- Carries a cooling fan that blows along the fins of four motor controllers.
- The controllers stand in a row on a 2 mm deck. The row is 190 mm long, 66 mm wide and 17 mm high, and its fins run lengthwise.
- The deck ends 57 mm beyond the row, and the bracket must stand on that strip.
- The fan is 60 × 60 × 25 mm, weighs 60 g and has four M3 holes on a 50 mm square. Its air opening is 57 mm across.
- It should come off with a hex key, with no loose nuts to hold.
- Loads are the fan's weight and propeller vibration.
- Two are needed a year.

The fan is taller than the controllers, so an upright one would blow much of its air over them. I lean it 25° toward the row, which aims the stream down onto the fins. That makes one 65° bend in a strip 64 mm wide.

At 60 g the load is small. 2 mm 5052 sheet is enough, and it is thick enough for press-in nuts. Four 4.2 mm holes take M3 clinch nuts, so the fan screws on from one side.

The air hole is 56 mm, almost the fan's own opening, and leaves 4 mm of metal at each side. Its centre is 36 mm above the bend, which keeps the lower nuts clear of the curve. The foot is 24 mm long, fits the free strip of deck, and has two 3.4 mm holes 44 mm apart.

The model, in build123d:

```python
"""Fan bracket."""

import math
from build123d import *

DECK_T = 2
CLINCH_HOLE = 4.2
COOLING_FAN = (60, 25, 50, 3)
FAN_BRACKET_W = 64
FAN_BRACKET_FOLD = 65
FAN_BRACKET_FOOT = 24
FAN_BRACKET_SCREWS = (14, 22)
FAN_LIFT = 36
CLEAR = {3: 3.4, 4: 4.5, 5: 5.5, 6: 6.6, 8: 9}


def sin(angle):
    return math.sin(math.radians(angle))


def cos(angle):
    return math.cos(math.radians(angle))


def flap(t, radius, angle):
    """The underside of a flap that is folded up from X = 0, from where its bend ends."""
    return Plane(((radius + t) * sin(angle), 0, (radius + t) * (1 - cos(angle))), x_dir=(cos(angle), 0, sin(angle)), z_dir=(-sin(angle), 0, cos(angle)))


def four(x, y):
    return [(x, y), (-x, y), (-x, -y), (x, -y)]


def bent_strip(width, t, radius, fold, corner, base, arm):
    """A strip with one bend. base and arm are each a length and its holes: distance from the bend, offset, diameter."""
    with BuildPart() as strip:
        for plane, (length, holes) in ((Plane.XY.rotated((0, 0, 180)), base), (flap(t, radius, fold), arm)):
            with BuildSketch(plane) as leaf:
                Rectangle(length, width, align=(Align.MIN, Align.CENTER))
                fillet(leaf.vertices().group_by(Axis.X)[-1], corner)
                for along, across, diameter in holes:
                    with Locations((along, across)):
                        Circle(diameter / 2, mode=Mode.SUBTRACT)
            extrude(amount=t)
        with BuildSketch(Plane.YZ):
            Rectangle(width, t, align=(Align.CENTER, Align.MIN))
        revolve(axis=Axis((0, 0, t + radius), (0, -1, 0)), revolution_arc=fold)
    return strip.part


def fan_screws(fan, along=0):
    return [(along + x, y) for x, y in four(fan[2] / 2, fan[2] / 2)]


def fan_bracket_sizes():
    foot = [(FAN_BRACKET_SCREWS[0], way * FAN_BRACKET_SCREWS[1], CLEAR[3]) for way in (1, -1)]
    holes = [(FAN_LIFT, 0, COOLING_FAN[0] - 4), *((x, y, CLINCH_HOLE) for x, y in fan_screws(COOLING_FAN, FAN_LIFT))]
    return FAN_BRACKET_W, DECK_T, DECK_T, FAN_BRACKET_FOLD, 3, (FAN_BRACKET_FOOT, foot), (FAN_LIFT + FAN_BRACKET_W / 2, holes)


result = bent_strip(*fan_bracket_sizes())
```
